Job: the central post of a model capstan's barrel, which turns freely on a fixed-height steel spindle. Eight wooden ribs stand round it between a foot ring and a top ring.

Heights are from the barrel's underside:
- Spindle: 13.95 mm diameter, right through.
- Two bronze bushes, 20 mm outside and 11 mm long in the body, with 26 x 3 mm flanges. The flanges bear on the core's ends at 0 and 104 mm.
- Foot ring: 30 mm hole from 0 to 19 mm.
- Ribs: inner faces 27 mm from the axis, from 19 to 88 mm.
- Top ring: 30 mm hole from 88 to 92 mm. Above it a head disc has a 31 mm hole up to 104 mm.
- Both rings have 54 mm seats facing the ribs.
- Side loads: 15 N from the cord at 46 mm, 8 N from a finger at 104 mm.
- Humidity 40 to 65 %; 25 a year.

Everything here is round and on one axis, so I turn the core from walnut. A 53.9 mm body, 69 mm long, stands between two 29.9 mm spigots. Its shoulders set the distance between the rings, and the 0.1 mm play leaves room for glue.

Wood would wear against the spindle, so only the bushes touch it. The bore between them is 15 mm, about 0.5 mm clear all round, which allows for shrinkage.

Each bush seat is 20.1 mm in diameter and 12 mm deep. The bush body is 11 mm long, so the flange seats on the end before the body reaches the bottom. The spigot wall round the bush is 4.9 mm. Even if both side loads fell on one bush, 23 N on 14 x 14 mm is only 0.12 MPa.

CAD program (CadQuery, mm):

```python
"""Upper core."""

import cadquery as cq

GLUE = 0.1  # play of a glued joint in wood
BUSH_SEAT = 12
TOP_D = 14
BUSH_D = 20
CORE_R = 27
TOE_H = 3.5
CHOCK_H = 18
FLOOR = 4
SPIGOT_D = 30
UPPER = {"foot": 19, "free": 51.5, "bore": TOP_D + 1}
UPPER["whelp"] = TOE_H + UPPER["free"] + CHOCK_H - FLOOR
HOOP_H = 7
WINDOW_H = 14
FLANGE_T = 2
DISC_H = HOOP_H + WINDOW_H / 2 - FLANGE_T

length = UPPER["foot"] + UPPER["whelp"] + FLOOR + DISC_H
core = cq.Workplane("XY", origin=(0, 0, UPPER["foot"])).circle(CORE_R - GLUE / 2).extrude(UPPER["whelp"])

result = (
    cq.Workplane("XY")
    .circle((SPIGOT_D - GLUE) / 2)
    .extrude(length)
    .union(core)
    .faces(">Z")
    .workplane()
    .cboreHole(UPPER["bore"], BUSH_D + GLUE, BUSH_SEAT)
    .faces("<Z")
    .workplane()
    .hole(BUSH_D + GLUE, BUSH_SEAT)
)
```
